Design the cover for the blunt tail of an underwater vehicle. It protects a charging socket and a vent plug from knocks, and comes off for every charge. The datum is the tail's flat end. The socket and plug are up to 30 mm in diameter, sit 38 mm from the axis and stand up to 30 mm proud. Four posts, 36 mm high with M6 threads, stand at right angles on a 120 mm circle. The tail's side slopes at 16 degrees to the axis and would meet the flat at 91 mm radius, but that corner is rounded to 30 mm. The cover should carry the slope on, and reach no more than 50 mm behind the flat. It needn't keep water out, even at 120 m. We need 25 a year.

With water on both sides the cap carries no depth pressure, only knocks. A 4 mm wall in 5052 is stiff enough to handle and stands the sea. The form is a shallow round dish, so it is spun over a simple former and then drilled.

The end lies 40 mm behind the tail's flat. Less the wall, that leaves 36 mm inside: the floor rests on the posts and clears the socket by 6 mm. The side continues the 16-degree slope, from 79.5 mm radius at the end to 92.4 mm at the lip. The lip reaches 5 mm past the flat, over the rounded corner. Its inner edge lies 31.3 mm from the centre of that 30 mm corner, which leaves a gap of 1.3 mm. A lip of 7 mm would leave only about 0.2 mm: the scatter of spinning and the paint could close it, and the lip would then hold the floor off the posts and shut the water out, with up to 12 bar on the end at 120 m. A 12 mm corner takes the edge off the end.

Four 6.6 mm holes match the posts. There is no drain hole; the water comes and goes by the gap at the lip, and what stays behind leaves when the cap comes off to charge.

The model, in build123d:

```python
"""Tail cap. Its outer end lies on z = 0 and the tail's flat end, the datum, on z = 40; z points forward, to the lip."""

import math
from collections import namedtuple
from build123d import *

TAIL_X, TAIL_R = -1450, 91  # the tail's flat end, and the cone's radius there
TAIL_ANGLE = 16
CAP_L, CAP_LIP, CAP_WALL, CAP_CORNER = 40, 5, 4, 12  # a longer lip would close the water's 1.3 gap over the tail's rounded corner
CAP_POSTS = 4
CAP_POST_CIRCLE = 60
CLEARANCE = {3: 3.4, 4: 4.5, 5: 5.5, 6: 6.6, 8: 9, 12: 13.5, 22: 24}
DRILL_POINT = 0.3  # length of a 118 degree point, in diameters


def sin(degrees):
    return math.sin(math.radians(degrees))


def cos(degrees):
    return math.cos(math.radians(degrees))


def tan(degrees):
    return math.tan(math.radians(degrees))


def polar(r, angle):
    return r * cos(angle), r * sin(angle)


def ring_of(count, first=0):
    return [first + 360 * k / count for k in range(count)]


def path(points):
    """Lines through points (x, y); a third number rounds that corner."""
    spots = [Vector(*p[:2]) for p in points]
    edges, here = [], spots[0]
    for k in range(1, len(spots)):
        start = end = spots[k]
        if len(points[k]) > 2:
            back, on = (spots[k - 1] - spots[k]).normalized(), (spots[k + 1] - spots[k]).normalized()
            half, radius = back.get_angle(on) / 2, points[k][2]
            start, end = spots[k] + back * (radius / tan(half)), spots[k] + on * (radius / tan(half))
            middle = spots[k] + (back + on).normalized() * (radius / sin(half) - radius)
        if (start - here).length > 1e-4:
            edges.append(Edge.make_line(here, start))
            here = start
        if len(points[k]) > 2:
            edges.append(Edge.make_three_point_arc(here, middle, end))
        here = end
    return edges


def outline(points, plane=Plane.XY):
    """The face inside a closed path, looking along the plane's normal."""
    face = Face(Wire(path([*points, points[0]])))
    return plane * (face if face.normal_at().Z > 0 else -face)


def beside(points, t):
    """The path that runs t to the left of this one."""
    spots, out = [Vector(*p[:2]) for p in points], []
    ways = [(b - a).normalized() for a, b in zip(spots, spots[1:])]
    for k, spot in enumerate(spots):
        a, b = ways[max(k - 1, 0)], ways[min(k, len(ways) - 1)]
        moved = spot + Vector(-a.Y - b.Y, a.X + b.X) * (t / (1 + a.dot(b)))
        out.append((moved.X, moved.Y, *[r - math.copysign(t, a.cross(b).Z) for r in points[k][2:]]))
    return out


def strip(points, t):
    """The section of a sheet whose right-hand face follows the path."""
    return [*points, *beside(points, t)[::-1]]


def section(*points):
    """A half section (radius, height) to revolve about z."""
    return outline(points, Plane.XZ)


Hole = namedtuple("Hole", "at along d depth tap thread pitch sink ream", defaults=(0, 0, 0, 0, 0))
UP = (0, 0, 1)


def drill(holes):
    """Cuts the holes from the part that is being built."""
    for hole in holes:
        r, mouth = hole.d / 2, (hole.ream or hole.tap or hole.d) / 2
        points = [(0, 1), (0, -hole.depth - DRILL_POINT * hole.d), (r, -hole.depth)]
        if hole.tap:
            points += [(r, -hole.thread), (mouth, -hole.thread)]
        if hole.ream:
            points += [(mouth, -hole.depth)]
        points += [(mouth, mouth - hole.sink / 2), (hole.sink / 2 + 1, 1)] if hole.sink else [(mouth, 1)]
        add(seat(hole) * Solid.revolve(section(*points), 360, Axis.Z), mode=Mode.SUBTRACT)


def seat(hole, lift=0):
    """Where a screw stands in a hole: z points out of the work."""
    return Location(Plane(hole.at, z_dir=-Vector(hole.along))) * Pos(0, 0, lift)


def tail_radius(x):
    return TAIL_R + (x - TAIL_X) * tan(TAIL_ANGLE)


CAP_SKIN = [(0, 0), (tail_radius(TAIL_X - CAP_L), 0, CAP_CORNER), (tail_radius(TAIL_X + CAP_LIP), CAP_L + CAP_LIP)]
CAP_HOLES = [Hole((*polar(CAP_POST_CIRCLE, a), 0), UP, CLEARANCE[6], CAP_WALL + 1) for a in ring_of(CAP_POSTS)]

with BuildPart() as cap:
    revolve(section(*strip(CAP_SKIN, CAP_WALL)), Axis.Z)
    drill(CAP_HOLES)

result = cap.part
```
